Between a feeder bowl and its spring drive sits the part that makes them swing as one, at about 55 Hz. We build 100 a year.

Datum: the bowl's axis and the bowl's flat underside.
- Above: the bowl rests on a flat 164 across and is pulled down by one central M10 bolt that reaches 12 below the datum.
- Below: three steel spring blocks, reaching 88 from the axis, each with two M5 threads. On the rays at 30°, 150° and 270° these lie at radii 65.5 and 78.5, shifted 4 clockwise as seen from above.
- Below, in the middle: the magnet's armature, two M5 threads at ±24 on the 0° line.
- The blocks' and the armature's upper faces are level, 12.7 below the datum.
- Around it: a fixed cover, 213 bore.

Every gram here swings. Nothing may stand above the datum under the bowl.

Moving mass decides the material. A disc of 190 x 12.7 weighs 0.97 kg in 6061-T6 and would weigh 2.8 kg in steel, all of which the magnet would have to shake.

The thickness fills the given 12.7, which is also a stock plate. It gives the bowl's M10 bolt 12 mm of thread in aluminium, so no nut is needed where the armature sits.

The diameter of 190 covers the spring blocks with 7 to spare and leaves 11.6 all round to the cover for the swing.

The eight M5 screws go in from above, countersunk. Their heads sink 2.9, so the bowl lies flat, and about 9.8 of plate stays under them.

The outline is laser cut. The holes are drilled in a jig, because their positions set the springs' angles. The faces stay as rolled and the disc is left bare.

The part in CadQuery (millimetres):

```python
"""Drive disc. Origin on its underside, Z up; the brief's datum, the bowl's underside, is at z = 12.7."""

import cadquery as cq

CLEAR = {2.5: 2.9, 3: 3.4, 4: 4.5, 5: 5.5, 6: 6.6, 8: 9, 10: 11}
SUNK = 2.24  # ISO 10642 head, in diameters

DISC_D = 190
DISC_T = 12.7
SPRING_R = 72
SPRING_AT = (30, 150, 270)
BLOCK_BACK = -10
BLOCK_HOLES = 6.5
MAGNET_HOLES = 24


def block_spots():
    """The screws of the upper blocks, two at each spring."""
    spots = []
    for angle in SPRING_AT:
        turn = cq.Location((0, 0, 0), (0, 0, 1), angle)
        for x in (-BLOCK_HOLES, BLOCK_HOLES):
            place = turn * cq.Location((SPRING_R + x, BLOCK_BACK + 6, 0))
            spots.append(place.toTuple()[0][:2])
    return spots


result = (
    cq.Workplane("XY")
    .circle(DISC_D / 2)
    .extrude(DISC_T)
    .faces(">Z")
    .workplane(origin=(0, 0, DISC_T))
    .pushPoints(block_spots() + [(-MAGNET_HOLES, 0), (MAGNET_HOLES, 0)])
    .cskHole(CLEAR[5], 5 * SUNK, 90)
    # A tapped hole is drawn at its major diameter
    .faces(">Z")
    .workplane(origin=(0, 0, DISC_T))
    .hole(10)
)
```
